Needed 6,000 times a year, this is the lower member of a framed drawer front, 696 mm wide and 206 mm high, in a traditional cream cabinet. Measured up from the front's lower edge and from its middle, it joins an upright at each lower corner and holds the lower edge of a 9 mm panel, which begins 50.7 mm up and is flush at the back. The drawer's 3 mm bottom sheet comes from behind with a square-cornered tongue 570 mm wide, centred 27.5 mm up and reaching 4.5 mm into the rail; of the drawer's 100 N load, about 38 N rests there.

The sheet's tongue calls for a groove, and the corner joints limit its length. I cut it 3.6 mm wide and 5 mm deep, which leaves the tongue 0.5 mm of room at its tip. It is 577.2 mm long, so the square corners of the tongue clear the cutter's round ends.

Stopping it there also keeps it 11 mm from the nearest mitre dowel hole. Run through to the ends, it would cut into the glued mitres.

The rail is MDF, 59 mm wide and up to 19 mm thick, mitred, moulded and painted. Its 9 x 9 mm rebate sets the panel flush and gives it an 8.3 mm glue lap. Two 6 mm dowels locate each glued corner. Below the groove 25.7 mm of rail remains, ample for 38 N.

CAD program (CadQuery, mm):

```python
"""Drawer bottom rail, lying on its back: x from the front's middle, y up from its lower edge, z from its back to its face."""

import math

import cadquery as cq

PARTITION_X = 350
EASE_R = 1  # board edges that a hand meets
HDF = 3
GROOVE_W = 3.6
GROOVE_D = 5
PIN_D = 6
DOWEL_L = 30
PIN_DEPTH = DOWEL_L / 2 + 0.5
GAP = 4
FRONT_T = 19
PANEL_T = 9
MID_W = 2 * PARTITION_X - GAP
WIDE, NARROW = 79, 59
BEAD_W, BEAD_T, BEAD_R, QUIRK_W, QUIRK_D, CROWN_RUN = 18, 17, 6, 2.4, 1.8, 11
INNER_W, INNER_T, SMALL_R, LIP_W, LIP_T = 10, 16, 2, 4, 13
REBATE = 9
PIN_T = 8
PIN_US = {WIDE: (24, 54), NARROW: (20, 35)}
BOX_Z = 29
TONGUE_W = 570
RAIL_GROOVE_U, RAIL_GROOVE_L = BOX_Z - HDF / 2, TONGUE_W + 2 * GROOVE_W


def bore(point, face, d, depth):
    plane = cq.Plane(origin=point, xDir=(0, 0, 1), normal=face)
    return cq.Workplane(plane).circle(d / 2).extrude(-depth)


def groove(point, length):
    """A stopped groove along x."""
    return cq.Workplane("XY", origin=point).slot2D(length, GROOVE_W).extrude(GROOVE_D)


def frame_lines(width):
    """Where the band begins and ends, and where the lip begins."""
    return BEAD_W + QUIRK_W, width - LIP_W - INNER_W - QUIRK_W, width - LIP_W


def frame_section(width):
    """Outer bead, quirk, crowned band, quirk, inner bead and lip, over a rebate."""
    band_a, band_b, lip = frame_lines(width)
    inner, rebate = band_b + QUIRK_W, width - REBATE

    # middle of each crown arc, which runs level into the flat of the band
    rise = FRONT_T - BEAD_T
    crown_r = (CROWN_RUN**2 + rise**2) / (2 * rise)
    half = math.atan2(rise, CROWN_RUN)
    mid_run = CROWN_RUN - crown_r * math.sin(half)
    mid_t = FRONT_T - crown_r * (1 - math.cos(half))

    return (
        cq.Workplane("YZ")
        .moveTo(band_b, BEAD_T)
        .lineTo(band_b, INNER_T - QUIRK_D)
        .lineTo(inner, INNER_T - QUIRK_D)
        .lineTo(inner, INNER_T)
        .lineTo(lip, INNER_T)
        .lineTo(lip, LIP_T)
        .lineTo(width, LIP_T)
        .lineTo(width, PANEL_T)
        .lineTo(rebate, PANEL_T)
        .lineTo(rebate, 0)
        .lineTo(0, 0)
        .lineTo(0, BEAD_T)
        .lineTo(BEAD_W, BEAD_T)
        .lineTo(BEAD_W, BEAD_T - QUIRK_D)
        .lineTo(band_a, BEAD_T - QUIRK_D)
        .lineTo(band_a, BEAD_T)
        .threePointArc((band_a + mid_run, mid_t), (band_a + CROWN_RUN, FRONT_T))
        .lineTo(band_b - CROWN_RUN, FRONT_T)
        .threePointArc((band_b - mid_run, mid_t), (band_b, BEAD_T))
        .close()
    )


def strip(length, width):
    lip = frame_lines(width)[2]
    moulding = frame_section(width).extrude(length, both=True)
    for corner, radius in (((0, BEAD_T), BEAD_R), ((0, 0), EASE_R), ((lip, INNER_T), SMALL_R)):
        moulding = moulding.edges(cq.selectors.NearestToPointSelector((0, *corner))).fillet(radius)

    # the two mitres, which meet at the tip of the triangle
    mitres = (
        cq.Workplane("XY")
        .polyline([(-length, -length / 2), (length, -length / 2), (0, length / 2)])
        .close()
        .extrude(2 * FRONT_T, both=True)
    )
    moulding = moulding.intersect(mitres)

    for s in (-1, 1):
        for u in PIN_US[width]:
            moulding = moulding.cut(bore((s * (length / 2 - u), u, PIN_T), (s, 1, 0), PIN_D, PIN_DEPTH))
    return moulding


result = strip(MID_W, NARROW).cut(groove((0, RAIL_GROOVE_U, 0), RAIL_GROOVE_L))
```
